The trim station of a board line stands on four legs. I need the member that ties two legs together along the line, low down and again near the top.

The legs are 76 mm square tubes with 5 mm wall, their axes 1010 mm apart. Measured from the floor, the members' axes lie at 132 and 499 mm. Both sides of the stand have a pair.

If a board jams, the feed can push the station along the line with 2.2 kN. Half of that reaches each side, at the tops of its two legs, 537 mm up. The feet do not resist tilting, so these members keep the legs upright. The hall is dry and dusty, and the stand is painted. Twelve a year.

Each leg takes 550 N sideways, so its two rails share 550 x 537 mm = 295 N m. Even if one took it all, a 76 mm square tube with 5 mm wall has a section modulus of 29 200 mm³ with its rounded corners, which gives 10 MPa. A lighter tube would carry it. I keep the legs' own size because the faces then lie flush and the shop saws one stock for the whole stand.

The length is the clear gap, 1010 - 76 = 934 mm, with square ends that butt against the legs and are welded all round. S235 welds without fuss. That closes the tube at both ends, so a 6.5 mm hole at mid-length, through the lower wall, lets the hot air out during welding.

The part in OpenSCAD (millimetres):

```openscad
// Base rail. z runs along it from one end, and y points up in the stand.

$fn = 96;

VENT = 6.5;
TUBE = 76;
WALL = 5;
BASE_LEGS = [48, 1058];
eps = 0.01;

length = BASE_LEGS[1] - BASE_LEGS[0] - TUBE;
vented = true;

module rounded_rectangle(w, h, r) {
    offset(r = r)
        square([w - 2 * r, h - 2 * r], center = true);
}

// Hollow section along z, with the usual corner of two walls.
module box_tube(w, h, wall, length) {
    linear_extrude(length)
        difference() {
            rounded_rectangle(w, h, 2 * wall);
            rounded_rectangle(w - 2 * wall, h - 2 * wall, wall);
        }
}

difference() {
    box_tube(TUBE, TUBE, WALL, length);
    if (vented)
        translate([0, -TUBE / 2 - eps, length / 2])
            rotate([-90, 0, 0])
                cylinder(d = VENT, h = WALL + 2 * eps);
}
```
